Design the plate that closes the cable window in a robot's cast base and carries everything that plugs in there. All positions are from the window's centre, seen from outside.

- Window 136 x 84 mm, in a flat pad 168 x 116. M5 threads in the pad on 150 x 98.
- Power socket at (-24, 20): body 59 x 34, four M4 screws on 83 x 32.
- Signal socket at (47, 20): body 35 across, four M3 screws on 34.9 square.
- Four 12 mm push buttons at y -24, x -24, -6, 12 and 30. The first three release the brakes of waist, shoulder and elbow, each only together with the fourth, which enables them.
- M14 air union at (-44, -19).
- A circuit board 60 mm behind, on four M3 posts on 119 x 22 about (0, -18).
- Protective earth, M5, at (47, -33).

The plate is bonded by an earth lead at that M5 point. It sees hand forces from plugs, in a dry, dusty hall. 400 a year.

The plate has to locate many bought fittings and bond them to earth. Flat DC01 sheet does both, and one laser program cuts the outline and every clearance hole, with no tooling to pay for.

I make it 164 x 112 mm, which laps the window by 14 mm all round and stays on the pad. At 3 mm thick, an M4 thread has 3 / 0.7 = 4.3 turns. The socket screws can therefore go straight into tapped holes, with no loose nuts behind, where the board leaves little room for fingers. The earth screw has its own M5 thread.

Cut-outs are 0.3 to 1 mm larger than the bodies that pass through: 60 x 35 for the power socket, 35.6 for the signal socket, 12.3 for the buttons and 14.5 for the union. The board's posts get 3.4 mm holes.

Paint would insulate the fittings and the earth lug, so the finish is 8 micrometres of zinc. The blank is tumbled first to take off the cut edges' burr.

Without marks the four buttons look alike, and a press on the wrong one can drop the arm on someone. The laser program therefore also engraves WAIST, SHOULDER, ELBOW and ENABLE above them, in letters 2.5 mm high centred on y -13, which is 2.75 mm clear of the buttons' 14 mm heads. SHOULDER is about 19 mm wide on a pitch of 18, but its shorter neighbours leave about 2 mm between the words. The letters are 0.2 mm deep, far more than the zinc can fill.

The part in FreeCAD (millimetres):

```python
"""Connector plate."""

import FreeCAD as App
import Part
from FreeCAD import Vector


def grid(length, width):
    return [(i * length / 2, j * width / 2) for i, j in ((-1, -1), (1, -1), (1, 1), (-1, 1))]


def plus(a, b):
    return (a[0] + b[0], a[1] + b[1])


CLEAR = {3: 3.4, 4: 4.5, 5: 5.5, 6: 6.6, 8: 9, 10: 11, 12: 13.5}
PANEL_SIZE = (164, 112, 3)
PANEL_SCREWS = (150, 98)
POWER_CENTRE, POWER_SCREWS, POWER_REAR = (-24, 20), (83, 32), (59, 34)  # heavy-duty bulkhead housing, size 10B
SIGNAL_CENTRE, SIGNAL_SCREWS, SIGNAL_REAR = (47, 20), (34.9, 34.9), (35, 35)  # MIL-DTL-5015, shell 24
PANEL_BUTTONS, BUTTON_D, EARTH_STUD = [(x, -24) for x in range(-24, 31, 18)], 12, (47, -33)  # waist, shoulder, elbow, enable
BUTTON_NAMES, NAME_Y = ("WAIST", "SHOULDER", "ELBOW", "ENABLE"), -13
NAME_SIZE, NAME_DEPTH = 3.5, 0.2  # this size of font has capitals 2.5 high
AIR_INLET = (-44, -19)
UNION_D = 14
BOARD_AT = (0, -18)
BOARD_SCREWS = (119, 22)

# DejaVu Sans capitals: advance and closed contours, the outer one first.
# A point is the end of a line; a list is a smooth curve of alternate control and end points.
EM = 6400
GLYPHS = {
    "A": (4378, [
        [(1831, 4666), (2547, 4666), (4325, 0), (3669, 0), (3244, 1197), (1141, 1197), (716, 0), (50, 0)],
        [(2188, 4044), (1331, 1722), (3047, 1722)],
    ]),
    "B": (4391, [
        [(628, 4666), (2241, 4666),
         [(2963, 4666), (3353, 4366), (3744, 4066), (3744, 3513), (3744, 3084), (3544, 2831), (3344, 2578), (2956, 2516)],
         [(3422, 2416), (3680, 2098), (3938, 1781), (3938, 1306), (3938, 681), (3513, 340), (3088, 0), (2303, 0)],
         (628, 0)],
        [(1259, 2228), (1259, 519), (2272, 519),
         [(2781, 519), (3026, 730), (3272, 941), (3272, 1375), (3272, 1813), (3026, 2020), (2781, 2228), (2272, 2228)]],
        [(1259, 4147), (1259, 2741), (2194, 2741),
         [(2656, 2741), (2882, 2914), (3109, 3088), (3109, 3444), (3109, 3797), (2882, 3972), (2656, 4147), (2194, 4147)]],
    ]),
    "D": (4928, [
        [(628, 4666), (1925, 4666),
         [(3281, 4666), (3915, 4102), (4550, 3538), (4550, 2338), (4550, 1131), (3912, 565), (3275, 0), (1925, 0)],
         (628, 0)],
        [(1259, 4147), (1259, 519), (2022, 519),
         [(2988, 519), (3436, 956), (3884, 1394), (3884, 2338), (3884, 3275), (3436, 3711), (2988, 4147), (2022, 4147)]],
    ]),
    "E": (4044, [
        [(628, 4666), (3578, 4666), (3578, 4134), (1259, 4134), (1259, 2753), (3481, 2753),
         (3481, 2222), (1259, 2222), (1259, 531), (3634, 531), (3634, 0), (628, 0)],
    ]),
    "H": (4813, [
        [(628, 4666), (1259, 4666), (1259, 2753), (3553, 2753), (3553, 4666), (4184, 4666),
         (4184, 0), (3553, 0), (3553, 2222), (1259, 2222), (1259, 0), (628, 0)],
    ]),
    "I": (1888, [[(628, 4666), (1259, 4666), (1259, 0), (628, 0)]]),
    "L": (3566, [[(628, 4666), (1259, 4666), (1259, 531), (3531, 531), (3531, 0), (628, 0)]]),
    "N": (4788, [
        [(628, 4666), (1478, 4666), (3547, 763), (3547, 4666), (4159, 4666),
         (4159, 0), (3309, 0), (1241, 3903), (1241, 0), (628, 0)],
    ]),
    "O": (5038, [
        [(2522, 4750),
         [(3503, 4750), (4090, 4092), (4678, 3434), (4678, 2328), (4678, 1225), (4090, 567), (3503, -91), (2522, -91),
          (1538, -91), (948, 565), (359, 1222), (359, 2328), (359, 3434), (948, 4092), (1538, 4750), (2522, 4750)]],
        [(2522, 4238),
         [(1834, 4238), (1429, 3725), (1025, 3213), (1025, 2328), (1025, 1447), (1429, 934), (1834, 422), (2522, 422),
          (3209, 422), (3611, 934), (4013, 1447), (4013, 2328), (4013, 3213), (3611, 3725), (3209, 4238), (2522, 4238)]],
    ]),
    "R": (4447, [
        [(2841, 2188),
         [(3044, 2119), (3236, 1894), (3428, 1669), (3622, 1275)],
         (4263, 0), (3584, 0), (2988, 1197),
         [(2756, 1666), (2539, 1819), (2322, 1972), (1947, 1972)],
         (1259, 1972), (1259, 0), (628, 0), (628, 4666), (2053, 4666),
         [(2853, 4666), (3247, 4331), (3641, 3997), (3641, 3322), (3641, 2881), (3436, 2590), (3231, 2300), (2841, 2188)]],
        [(1259, 4147), (1259, 2491), (2053, 2491),
         [(2509, 2491), (2742, 2702), (2975, 2913), (2975, 3322), (2975, 3731), (2742, 3939), (2509, 4147), (2053, 4147)]],
    ]),
    "S": (4063, [
        [(3425, 4513), (3425, 3897),
         [(3066, 4069), (2747, 4153), (2428, 4238), (2131, 4238), (1616, 4238), (1336, 4038),
          (1056, 3838), (1056, 3469), (1056, 3159), (1242, 3001), (1428, 2844), (1947, 2747)],
         (2328, 2669),
         [(3034, 2534), (3370, 2195), (3706, 1856), (3706, 1288), (3706, 609), (3251, 259),
          (2797, -91), (1919, -91), (1588, -91), (1214, -16), (841, 59), (441, 206)],
         (441, 856),
         [(825, 641), (1194, 531), (1563, 422), (1919, 422), (2459, 422), (2753, 634),
          (3047, 847), (3047, 1241), (3047, 1584), (2836, 1778), (2625, 1972), (2144, 2069)],
         (1759, 2144),
         [(1053, 2284), (737, 2584), (422, 2884), (422, 3419), (422, 4038), (858, 4394),
          (1294, 4750), (2059, 4750), (2388, 4750), (2728, 4690), (3069, 4631), (3425, 4513)]],
    ]),
    "T": (3909, [
        [(-19, 4666), (3928, 4666), (3928, 4134), (2272, 4134), (2272, 0), (1638, 0), (1638, 4134), (-19, 4134)],
    ]),
    "U": (4684, [
        [(556, 4666), (1191, 4666), (1191, 1831),
         [(1191, 1081), (1462, 751), (1734, 422), (2344, 422), (2950, 422), (3222, 751), (3494, 1081), (3494, 1831)],
         (3494, 4666), (4128, 4666), (4128, 1753),
         [(4128, 841), (3676, 375), (3225, -91), (2344, -91), (1459, -91), (1007, 375), (556, 841), (556, 1753)]],
    ]),
    "W": (6328, [
        [(213, 4666), (850, 4666), (1831, 722), (2809, 4666), (3519, 4666), (4500, 722), (5478, 4666),
         (6119, 4666), (4947, 0), (4153, 0), (3169, 4050), (2175, 0), (1381, 0)],
    ]),
}
KERNING = {"WA": -353, "BO": -60}


def oblong(length, width, radius, height, centre=(0, 0), z=0):
    """A block with rounded upright edges."""
    box = Part.makeBox(length, width, height, Vector(centre[0] - length / 2, centre[1] - width / 2, z))
    return box.makeFillet(radius, [e for e in box.Edges if e.BoundBox.ZLength > height / 2])


def smooth(points):
    """A quadratic spline through alternate end and control points."""
    ends, controls = points[::2], points[1::2]
    knots = [0.0, 1.0]
    for before, end, after in zip(controls, ends[1:], controls[1:]):
        ratio = (after - end).Length / (end - before).Length
        knots.append(knots[-1] + (knots[-1] - knots[-2]) * ratio)
    spline = Part.BSplineCurve()
    spline.buildFromPolesMultsKnots([ends[0], *controls, ends[-1]], [3] + [1] * (len(knots) - 2) + [3], knots, False, 2)
    return spline.toShape()


def contour(sides, advance):
    """A closed wire of one glyph, moved along its line of text."""
    def at(point):
        return Vector(point[0] + advance, point[1], 0) * (NAME_SIZE / EM)

    edges, here = [], sides[0]
    for side in sides[1:] + sides[:1]:
        if isinstance(side, list):
            edges.append(smooth([at(point) for point in [here, *side]]))
            here = side[-1]
        elif side != here:
            edges.append(Part.LineSegment(at(here), at(side)).toShape())
            here = side
    return Part.Wire(edges)


def lettering(name):
    """The faces of a name, centred on the origin."""
    faces, advance = [], 0
    for i, letter in enumerate(name):
        width, contours = GLYPHS[letter]
        wires = [contour(sides, advance) for sides in contours]
        faces.extend(Part.makeFace(wires, "Part::FaceMakerBullseye").Faces)
        advance += width + KERNING.get(name[i:i + 2], 0)
    text = Part.Compound(faces)
    return text.translated(text.BoundBox.Center * -1)


def socket_points(centre, screws):
    return [plus(centre, point) for point in grid(*screws)]


def board_points():
    return [plus(BOARD_AT, point) for point in grid(*BOARD_SCREWS)]


def panel_holes():
    """Round holes through the panel, each (diameter, points)."""
    groups = [
        (CLEAR[5], grid(*PANEL_SCREWS)),
        (SIGNAL_REAR[0] + 0.6, [SIGNAL_CENTRE]),
        (BUTTON_D + 0.3, PANEL_BUTTONS),
        (UNION_D + 0.5, [AIR_INLET]),
        (CLEAR[3], board_points()),
        # tapped through, at their nominal diameters
        (3, socket_points(SIGNAL_CENTRE, SIGNAL_SCREWS)),
        (4, socket_points(POWER_CENTRE, POWER_SCREWS)),
        (5, [EARTH_STUD]),
    ]
    return [Part.makeCylinder(d / 2, PANEL_SIZE[2] + 2, Vector(x, y, -1)) for d, points in groups for x, y in points]


def button_names():
    """Each brake button's name, to be engraved above it."""
    solids = []
    for (x, _), name in zip(PANEL_BUTTONS, BUTTON_NAMES):
        text = lettering(name).translated(Vector(x, NAME_Y, PANEL_SIZE[2] - NAME_DEPTH))
        solids.extend(face.extrude(Vector(0, 0, 1)) for face in text.Faces)
    return solids


plate = oblong(PANEL_SIZE[0], PANEL_SIZE[1], 6, PANEL_SIZE[2])
plate = plate.cut(oblong(POWER_REAR[0] + 1, POWER_REAR[1] + 1, 2, PANEL_SIZE[2] + 2, POWER_CENTRE, -1))
plate = plate.cut(panel_holes())
plate = plate.cut(button_names())

result = plate
Part.show(result)
```
